- Job: passes the drive in a toy robot's gearbox to a sprung pawl wheel, and lets it click over when the arms are forced.
- Datum: a fixed steel pin, 2 mm in diameter; z along it.
- Driven by an acetal pinion: 13 teeth, module 0.5, 20°, shift +0.3, axis 12 mm away, teeth from z −1.6 to 4. Ratio wanted: about 2.7.
- Drives three acetal pawls, 120° apart, z 1.5 to 3.9. At rest their noses reach a radius of 6.6 mm; they must be pressed in 0.4 mm to slip. Nose flanks: 60° driving, 15° back. The pawl wheel's hub stands from z 1.4.
- Room: z −1.3 to 4.2, radius 9.6 mm, where two screw bosses stand. Below z −0.3 the motor's pinion takes the space from 5.4 to 10 mm off the pin's axis, on one side.
- Load: 0.053 N m at slip, 330 rpm, greased.
- 60,000 a year.

Gear and clutch ring share one short space, so I put the ring inside the gear's rim. A 12 mm centre distance at module 0.5 needs 48 teeth in all, which gives this wheel 35 and a ratio of 2.69. Its shift is −0.3, to match the pinion.

The ring has 18 notches. Eighteen divides by three, so all pawls drop in together and share the load. Crests lie at 6.2 mm and floors at 6.6 mm, with the noses' own flank angles. Between notch floor and tooth root, 1.4 mm of rim remains.

At slip the teeth carry 0.053 / 0.00875 = 6 N over 3.3 mm of face.

I mould it in PA6, since both the pinion and the pawls are acetal and the unlike pair wears less. The disc behind the ring is 0.8 mm thick. A hub behind it lengthens the 2.1 mm bore to 2.5 mm, which steadies the wheel on the pin.

The model, in FreeCAD:

```python
"""Third gear. A wheel whose rim is notched inside: the driving half of the slip clutch."""

import math
import FreeCAD as App
import Part
from FreeCAD import Vector

DRAFT = 0.6  # degrees, on the hub; teeth, ring and bore are straight
GEAR_PLAY = 0.1  # in the bore, which is moulded to 0.03
LEAD_IN = 0.4
MODULE, PRESSURE_ANGLE, SHIFT, BACKLASH = 0.5, 20, 0.3, 0.1
STAGES = [(10, 38), (13, 35), (10, 38)]  # teeth of pinion and wheel, from the crown gear to the output
PIN_D = 2
GEAR_HUB_WALL = 1.1
THIRD_GEAR = (-1.1, 0.6, 1.4, 3.9)  # end of the hub, the wheel's back, the floor of its ring, the wheel's face
NOTCHES, NOTCH_RADII, NOTCH_FLANKS, NOTCH_LAND = 18, (6.2, 6.6), (60, 15), 0.2  # driving and back flank, from the tangent


def tan(degrees):
    return math.tan(math.radians(degrees))


def polar(radius, degrees):
    return Vector(radius * math.cos(math.radians(degrees)), radius * math.sin(math.radians(degrees)), 0)


def outline(corners):
    """A polygon through corners."""
    return Part.Face(Part.makePolygon(corners + corners[:1]))


def drawn(face, start, end):
    """The face, drawn along Z from start to end."""
    return face.translated(Vector(0, 0, start)).extrude(Vector(0, 0, end - start))


def post(diameter, start, end, angle=DRAFT):
    """A round post or core pin on the Z axis, of that diameter at its start."""
    tip = diameter / 2 - abs(end - start) * tan(angle)
    return Part.makeCone(diameter / 2, tip, abs(end - start), Vector(0, 0, start), Vector(0, 0, end - start))


def involute(angle):
    return math.tan(angle) - angle


def tooth_half_angle(teeth, shift, radius):
    """Half the angle that an involute tooth spans at that radius."""
    pressure, pitch = math.radians(PRESSURE_ANGLE), MODULE * teeth / 2
    thick = MODULE * (math.pi / 2 + 2 * shift * math.tan(pressure)) - BACKLASH / 2
    return thick / 2 / pitch + involute(pressure) - involute(math.acos(min(pitch * math.cos(pressure) / radius, 1)))


def spur(teeth, shift):
    """An involute gear's outline, with round roots. A pinion has a tooth toward -Y, and a wheel a gap toward +Y."""
    pitch = MODULE * teeth / 2
    root, base, tip = pitch + MODULE * (shift - 1.25), polar(pitch, PRESSURE_ANGLE).x, pitch + MODULE * (shift + 1)
    step = 360 / teeth

    def flank(middle, side, radius):
        return polar(radius, middle + side * math.degrees(tooth_half_angle(teeth, shift, radius)))

    edges = []
    for k in range(teeth):
        middle = step * k + (-90 if shift > 0 else 90 + step / 2)
        rise = [flank(middle, -1, radius) for radius in (base, (base + tip) / 2, tip)]
        fall = [flank(middle, 1, radius) for radius in (tip, (base + tip) / 2, base)]
        edges += [
            Part.Arc(*rise).toShape(),
            Part.LineSegment(rise[-1], fall[0]).toShape(),
            Part.Arc(*fall).toShape(),
            Part.Arc(fall[-1], polar(root, middle + step / 2), flank(middle + step, -1, base)).toShape(),
        ]
    return Part.Face(Part.Wire(edges))


def gear_bore(diameter, start, end):
    radius, lead = diameter / 2, LEAD_IN / 2
    bore = Part.makeCylinder(radius, end - start - 2 * lead, Vector(0, 0, start + lead))
    return bore.multiFuse([
        Part.makeCone(radius + lead, radius, lead, Vector(0, 0, start)),
        Part.makeCone(radius, radius + lead, lead, Vector(0, 0, end - lead)),
    ])


def notch(angle):
    """The corners of one notch of the slip clutch, clockwise from the crest of its driving flank."""
    crest, floor = NOTCH_RADII
    steep, ramp = ((floor - crest) / tan(flank) for flank in NOTCH_FLANKS)
    runs = [(crest, 0), (floor, steep), (floor, steep + NOTCH_LAND), (crest, steep + NOTCH_LAND + ramp)]
    return [polar(radius, angle - math.degrees(run / floor)) for radius, run in runs]


hub_start, start, floor, end = THIRD_GEAR
ring = outline([corner for k in range(NOTCHES) for corner in notch(-360 / NOTCHES * k)])
gear = drawn(spur(STAGES[1][1], -SHIFT), start, end)
gear = gear.cut(drawn(ring, floor, end))
gear = gear.fuse(post(PIN_D + 2 * GEAR_HUB_WALL, start, hub_start)).removeSplitter()
gear = gear.cut(gear_bore(PIN_D + GEAR_PLAY, hub_start, floor))

result = gear
Part.show(result)
```
